This hub joins a monitor's lifting arm to an upright pivot. From the pivot axis and the hub's underside, the arm's upper pin lies 22 mm ahead and 85 mm up, and its lower 8 mm pin 30 mm below that. The upper pin runs in two bushes with 10 mm shanks, pressed in from both sides; their shoulders are 24 mm apart. The lower pin also carries a gas spring's eye, 14 mm round and 10 mm wide, whose 8 mm rod swings with the arm. The arm's web passes 11.5 mm from the upper pin and runs on behind it; it must land on the hub at 45° down and clear it at 45° up. Underneath, a pivot is pressed in 17 mm deep with a 20.06 mm seat, and a stop 5 mm wide, 40° long between the centres of its round ends at 18.5 mm radius, rises 6.5 mm on the rear side; it must allow 90° each way. The foot bears 33 N m and the spring pushes 530 N when extended. Fifty are needed yearly.

Bores in two directions and a slot in a third must stay true to one another, so the hub is milled from one piece of 6061, then tumbled and powder-coated. The bores, the underside with its groove, and the tongue's sides round the pins are masked: the coat would close the 8 mm holes on their pin and spoil the press fits.

The foot is a disc 46 mm across and 20 mm high. It holds the 20 mm bore and an arc groove, 5.6 mm wide and 7 mm deep, that ends the swing at 90° on the stop. From it rises a tongue 24 mm wide, the distance between the bushes' shoulders. Near the foot it is 26 mm deep: 6 × 33,000/(24 × 26²) = 12 MPa.

A 12 mm slot, open toward the arm, makes a fork round the gas spring and leaves its eye 1 mm on each side. It is deep at the lower pin for the eye, and shallower above for the rod, where it stays clear of the upper bore.

The top slopes at 45° on the arm's side, 11.5 mm from the pin, so the web lands flat. Behind, it slopes at 45° the other way, 11 mm from the pin, so the web of the raised arm clears it by 0.5 mm.

The model, in OpenSCAD:

```openscad
/* Monitor root. */

$fn = 96;

SWING_RANGE = 90;
LEAD_IN = 0.5;
HUB_D = 46;
RING_H = 20;
SPIGOT_D = 20;
SPIGOT_SEAT = 17;
STOP_R = 18.5;
STOP_W = 5;
STOP_ARC = 20;
GROOVE_W = 5.6;
GROOVE_H = 7;
ARM_T = 2.5;
ARM_TOP = 14;
PIN_D = 8;
PIN_GAP = 30;
MONITOR_PIN = [-22, 85];
TONGUE_W = 24;
ROOF_R = 12;
ROOF_REACH = 22;
FORK_W = 12;
FORK_FRONT = 8;
FORK_BACK = 9;
PIN_BUSH_D = 10;
WEB = ARM_TOP - ARM_T;
SIN45 = sin(45);
eps = 0.01;

function unit(v) = v / norm(v);
function xy(c) = [c[0], c[1]];

// The points of an arc of the given radius, tangent to both sides of a corner.
function corner_arc(before, at, after, radius) =
    let (
        come = unit(at - before),
        go = unit(after - at),
        turn = atan2(cross(come, go), come * go),
        side = sign(turn),
        left = [-come[1], come[0]],
        start = at - come * radius * abs(tan(turn / 2)),
        centre = start + side * radius * left,
        steps = max(2, ceil(abs(turn) / 360 * $fn))
    )
    [for (i = [0:steps])
        let (t = turn * i / steps)
        centre - side * radius * (left * cos(t) - come * sin(t))];

// A face through corners [x, y] or [x, y, radius].
module outline(corners) {
    n = len(corners);
    polygon([
        for (k = [0:n - 1])
            let (c = corners[k])
            each len(c) > 2
                ? corner_arc(xy(corners[(k + n - 1) % n]), xy(c), xy(corners[(k + 1) % n]), c[2])
                : [c]
    ]);
}

// The upper half of an upright joint, on z = 0; the ends of its groove meet the stop at the ends of the travel.
module spigot_seat(travel) {
    each_way = travel + STOP_ARC - (GROOVE_W - STOP_W) / 2 / STOP_R * 180 / PI;

    translate([0, 0, -eps])
        cylinder(d = SPIGOT_D, h = SPIGOT_SEAT + eps);
    translate([0, 0, -eps])
        cylinder(r1 = SPIGOT_D / 2 + LEAD_IN + eps, r2 = SPIGOT_D / 2, h = LEAD_IN + eps);

    translate([0, 0, -eps]) {
        rotate([0, 0, -each_way])
            rotate_extrude(angle = 2 * each_way)
                translate([STOP_R - GROOVE_W / 2, 0])
                    square([GROOVE_W, GROOVE_H + eps]);
        for (a = [-each_way, each_way])
            rotate([0, 0, a])
                translate([STOP_R, 0, 0])
                    cylinder(d = GROOVE_W, h = GROOVE_H + eps);
    }
}

// The top of a hub's tongue, which ends in a 45 degree flat on the arm's side: the arm's web lands on it when the arm is 45 degrees down.
stop = WEB / SIN45;
back = (WEB - 0.5) / SIN45;
function roof(pin) = [
    for (c = [
        [(stop - back) / 2, (stop + back) / 2, ROOF_R],
        [ROOF_REACH, stop - ROOF_REACH, 2],
        [ROOF_REACH, -16, 3],
        [11, -PIN_GAP - 10, 8]
    ]) [pin[0] - c[0], pin[1] + c[1], c[2]]
];

module pin_holes(pin) {
    translate([pin[0], 0, pin[1]])
        rotate([90, 0, 0])
            cylinder(d = PIN_BUSH_D, h = TONGUE_W + 2 * eps, center = true);
    translate([pin[0], 0, pin[1] - PIN_GAP])
        rotate([90, 0, 0])
            cylinder(d = PIN_D, h = TONGUE_W + 2 * eps, center = true);
}

// A slot with round ends, from z = low to high, cut along x as far as the floor.
module fork_slot(low, high, start, floor_x) {
    translate([start, 0, 0])
        rotate([90, 0, 90])
            linear_extrude(floor_x - start)
                hull()
                    for (z = [low + FORK_W / 2, high - FORK_W / 2])
                        translate([0, z])
                            circle(d = FORK_W);
}

// The room for the gas spring's rod, then for its eye.
module spring_fork(pin) {
    low = pin[1] - PIN_GAP - 19;
    start = pin[0] - ROOF_REACH - 1;
    fork_slot(low, pin[1] + 20, start, pin[0] - FORK_FRONT);
    fork_slot(low, pin[1] - 11, start, pin[0] + FORK_BACK - 1);
}

foot = 13;
// Where the roof's other slope comes down to z = 0.
shoulder = MONITOR_PIN[0] + back + MONITOR_PIN[1];

difference() {
    union() {
        rotate([90, 0, 0])
            linear_extrude(TONGUE_W, center = true)
                outline([
                    [foot + 6, RING_H - 1],
                    [foot + 6, RING_H],
                    [foot, RING_H, 5.5],
                    [foot, shoulder - foot, 10],
                    each roof(MONITOR_PIN),
                    [-foot, RING_H + 14, 6],
                    [-foot, RING_H, 5.5],
                    [-foot - 6, RING_H],
                    [-foot - 6, RING_H - 1]
                ]);
        cylinder(d = HUB_D, h = RING_H);
    }
    spigot_seat(SWING_RANGE);
    pin_holes(MONITOR_PIN);
    spring_fork(MONITOR_PIN);
}
```
